At the outer end of a standing axle, this part keeps a conveyor roller on and forms the fixed half of its dirt seal. Two per unit, 400 a year.

Datum: the axle's end face, outward positive. The axle is 44.98 mm in diameter, with an M16 thread in its end and a 5 mm pin, 16 mm off-centre, standing out 3.5 mm. The part must not turn on the axle.

The bearing's inner ring, 54.6 mm across, ends at -9; leave it 1 mm of end play. The roller carries a turning lip, 53 mm inside and 58 outside, from -5 to +4. Round it is an open mouth of 65 mm, from -5 to +9. All this can move 1 mm outward. Nothing may rub, yet wet grit must find a long, narrow, greased path.

An M16 screw or a 22 mm shouldered pin clamps the part with about 19 kN.

The lip should run in a groove, so that dirt has to go in, back and in again. I turn a 64 mm disc, 18 mm thick, with a face groove between 52 and 59 mm. That leaves 0.5 mm radially at all three passes. Axially, the groove's floor and the rim each stay 2 mm from the roller's parts, and still 1 mm when the roller has moved out.

A recess of 45.05 mm, 8 mm deep, fits over the axle's end. It centres the cap, which the narrow gaps depend on, and brings the inner face to -8, giving the 1 mm of end play.

The remaining 10 mm of web takes the clamp force. It has a 17 mm hole for the screw and a blind 6 mm hole, 4.5 deep, that drops over the pin and stops the cap turning. C45 bar, zinc plated, stands the pressure under a narrow shoulder.

The part in build123d (millimetres):

```python
"""End cap. z = 0 is its inner face, 8 mm inward of the axle's end face; z points outward."""

from build123d import *

BEARING_BORE = 45
BEARING_AT = 18
LAND_D = 52
CAP_D = 64
RING_FLOOR = 3
CAP_WEB = 4
LIP_T, RADIAL_GAP, AXIAL_GAP = 2.5, 0.5, 1
RING_L = BEARING_AT - AXIAL_GAP
CAP_T = BEARING_AT
MOUTH_L = RING_L - RING_FLOOR
LIP_BORE = LAND_D + 2 * RADIAL_GAP
LIP_D = LIP_BORE + 2 * LIP_T
RIM_BORE, RIM_L = LIP_D + 2 * RADIAL_GAP, MOUTH_L - AXIAL_GAP
CAP_HOLE_D, CAP_PIN_HOLE_D, CAP_BORE, CAP_RECESS = 17, 6, BEARING_BORE + 0.05, 8  # the recess centres the cap on the bearing seat
DOWEL_R = 16
DOWEL_IN_CAP = 4.5
CHAMFER = 1
UP = (Align.CENTER, Align.CENTER, Align.MIN)


def rims(part, *places):
    """The round edges at the given (diameter, z)."""
    return [e for e in part.edges().filter_by(GeomType.CIRCLE) for d, z in places
            if abs(2 * e.radius - d) < 0.01 and abs(e.arc_center.Z - z) < 0.01]


def stepped(*lengths):
    """The (radius, z) outline of a shaft from its (diameter, start, end); a gap between two lengths is a ramp."""
    return [(d / 2, z) for d, start, end in lengths for z in (start, end)]


def grooved_disc(bore):
    """The standing half of a labyrinth; its face at z = 0 meets the bearing's inner ring once the end play is used up."""
    with BuildPart() as disc:
        with BuildSketch(Plane.XZ):
            Polygon(*stepped((LAND_D, 0, CAP_T - CAP_WEB), (RIM_BORE, CAP_T - CAP_WEB, CAP_T - RIM_L), (CAP_D, CAP_T - RIM_L, CAP_T), (bore, CAP_T, 0)), align=None)
        revolve(axis=Axis.Z)
        chamfer(rims(disc, (CAP_D, CAP_T)), CHAMFER / 2)
    return disc.part


with BuildPart() as cap:
    add(grooved_disc(CAP_HOLE_D))
    Cylinder(CAP_BORE / 2, CAP_RECESS, align=UP, mode=Mode.SUBTRACT)
    with Locations((0, DOWEL_R, CAP_RECESS)):
        Cylinder(CAP_PIN_HOLE_D / 2, DOWEL_IN_CAP, align=UP, mode=Mode.SUBTRACT)

result = cap.part
```
